- Carries a trimmer's blade and turns it at 8,000 rpm inside a steel guard.
- Datum: the spring's seat on the coupling; heights upward in mm.
- Coupling: key 3 round with flats 1.9 apart at the datum, narrowing by 0.6° a side up to 10.2; a round root up to 3.3 is the lower stop; a disc 5 across and 0.8 thick lies under the datum.
- Spring: 3.8 outside, between datum and rotor, 4.0 long in use, 0.17 N.
- The rotor floats 0.7 each way. With the head off it must stay on, yet come off with a firm pull.
- Guard: bore 7.0 from 8.2 upward. It must centre the rotor and let clippings fall past.
- Blade: steel, 0.3 thick; shoulders at 15.2, shank 3 x 3 below them with a 1.5 hole.
- Fixed neck: top at -3.7.
- 300,000 a year, rinsed or brushed.

Acetal runs in a steel bore with little drag and bends without tiring, so one moulding can be bearing, drive and snap. It is moulded round the blade's shank, and the plastic in the 1.5 mm hole anchors it.

The foot lies at 4.0, where the spring wants it, with a 7.4 mm collar. The socket is 7.2 mm deep and narrows as the key does. Its mouth is 0.07 mm a side wider than the key at the datum, which gives 0.07 + 4.0 x tan 0.6° = 0.11 mm of play a side. The 5 mm stem widens to a journal of 6.88 x 4.5 mm in the guard. Two flats cut the journal to 5.2 mm, which leaves 0.9 mm each side for clippings.

Two hooks, 2 x 0.8 mm, reach down past the disc and catch it by 0.35 mm after 0.7 mm of lift. Bending over the disc strains them by 1.5 x 0.8 x 0.35 / 5.5² = 1.4%, which acetal stands. Their catching faces slope, so a pull frees them. At the lowest position their tips still clear the neck by 0.3 mm.

The part in FreeCAD (millimetres):

```python
"""Rotor. Its hooks snap over the coupling's disc, so the cutter stays on its key when the head comes off; a firm pull frees it.

Z = 0 is the rotor's foot, 4.0 above the spring's seat on the coupling.
"""

import FreeCAD as App
import Part
from FreeCAD import Vector
from math import radians, sqrt, tan

DRAFT = 0.6
PLAY = 0.1
GUARD_D = 7.5
GUARD_BORE = 7
BLADE_T = 0.3
SHANK_W, SHANK_L, ANCHOR_D = 3, 3, 1.5
ROTOR_D, ROTOR_H, COLLAR_D, SOCKET_L = 5, 11.2, 7.4, 7.2
JOURNAL_Z, JOURNAL_L, JOURNAL_PLAY = 5.7, 4.5, 0.12
SPRING_L = 4
DISC_D = 5
DISC_T = 0.8
KEY_D = 3
KEY_T = 1.9
KEY_PLAY = 0.07
HOOK_W, HOOK_T, BARB, BARB_L, FLOAT = 2, 0.8, 0.35, 1.2, 0.7  # the cutter floats so far each way on the key
HOOK_X, HOOK_L = DISC_D / 2 + 2 * PLAY, SPRING_L + DISC_T + FLOAT


def nearest_edge(shape, point):
    """The edge whose centre is nearest to the point."""
    return min(shape.Edges, key=lambda edge: edge.CenterOfMass.distanceToPoint(point))


def blade_shank():
    """The blade's shank, with its top at the rotor's end and a hole for the anchor."""
    def point(x, z):
        return Vector(x, -BLADE_T / 2, z)

    side, c = SHANK_W / 2, sqrt(0.5)
    foot = point(side - 0.5, -SHANK_L)
    foot_mid = point(side - 0.5 + 0.5 * c, -SHANK_L + 0.5 - 0.5 * c)
    foot_end = point(side, -SHANK_L + 0.5)
    mouth = point(side, -0.2)
    mouth_mid = point(side + 0.2 - 0.2 * c, -0.2 + 0.2 * c)
    mouth_end = point(side + 0.2, 0)
    profile = Part.Wire([
        Part.makeLine(point(0, -SHANK_L), foot),
        Part.Arc(foot, foot_mid, foot_end).toShape(),
        Part.makeLine(foot_end, mouth),
        Part.Arc(mouth, mouth_mid, mouth_end).toShape(),
        Part.makeLine(mouth_end, point(0, 0)),
        Part.makeLine(point(0, 0), point(0, -SHANK_L)),
    ])
    half = Part.Face(profile).extrude(Vector(0, BLADE_T, 0))
    shank = half.fuse(half.mirror(Vector(0, 0, 0), Vector(1, 0, 0))).removeSplitter()
    anchor = Part.makeCylinder(ANCHOR_D / 2, 2 * BLADE_T, Vector(0, -BLADE_T, -SHANK_L / 2), Vector(0, 1, 0))
    return shank.cut(anchor).translated(Vector(0, 0, ROTOR_H))


def key_socket(play=0):
    """A round key with two flats, drafted towards its end."""
    radius, flat = KEY_D / 2 + play, KEY_T / 2 + play
    inset = SOCKET_L * tan(radians(DRAFT))
    flats = Part.Face(Part.makePolygon([
        Vector(-2 * radius, -flat, 0),
        Vector(-2 * radius, flat, 0),
        Vector(-2 * radius, flat - inset, SOCKET_L),
        Vector(-2 * radius, inset - flat, SOCKET_L),
        Vector(-2 * radius, -flat, 0),
    ])).extrude(Vector(4 * radius, 0, 0))
    return Part.makeCone(radius, radius - inset, SOCKET_L).common(flats)


stem, journal, barb, tip = ROTOR_D / 2, (GUARD_BORE - JOURNAL_PLAY) / 2, DISC_D / 2 - BARB, -HOOK_L - BARB_L

outline = [
    (stem, 0.5), (stem, 0), (HOOK_X, 0), (HOOK_X, 0.14 - HOOK_L), (barb, -0.25 - HOOK_L), (barb, -0.45 - HOOK_L),
    (HOOK_X, tip), (HOOK_X + HOOK_T, tip), (HOOK_X + HOOK_T, 0.5), (stem, 0.5),
]
hook = Part.Face(Part.makePolygon([Vector(x, -HOOK_W / 2, z) for x, z in outline])).extrude(Vector(0, HOOK_W, 0))
hook = hook.makeFillet(0.15, [nearest_edge(hook, Vector(HOOK_X, 0, 0))])
hooks = [hook, hook.mirror(Vector(0, 0, 0), Vector(1, 0, 0))]

journal_end = JOURNAL_Z + JOURNAL_L
head = Part.makeCylinder(journal, JOURNAL_L, Vector(0, 0, JOURNAL_Z)).fuse(
    Part.makeCone(journal, stem, ROTOR_H - journal_end, Vector(0, 0, journal_end))
)
head = head.makeFillet(0.2, [nearest_edge(head, Vector(0, 0, JOURNAL_Z))])
width = ROTOR_D + 2 * PLAY
head = head.common(Part.makeBox(width, GUARD_D, ROTOR_H, Vector(-width / 2, -GUARD_D / 2, 0)))  # clippings fall past the journal's flats

collar = Part.makeCylinder(COLLAR_D / 2, 1).multiFuse([
    Part.makeCone(COLLAR_D / 2, stem, 0.3, Vector(0, 0, 1)),
    Part.makeCylinder(stem, JOURNAL_Z - 1.3, Vector(0, 0, 1.3)),
])
collar = collar.makeFillet(0.4, [nearest_edge(collar, Vector(0, 0, 1.3))])

result = head.multiFuse([collar] + hooks).cut(key_socket(KEY_PLAY)).cut(blade_shank()).removeSplitter()
Part.show(result)
```
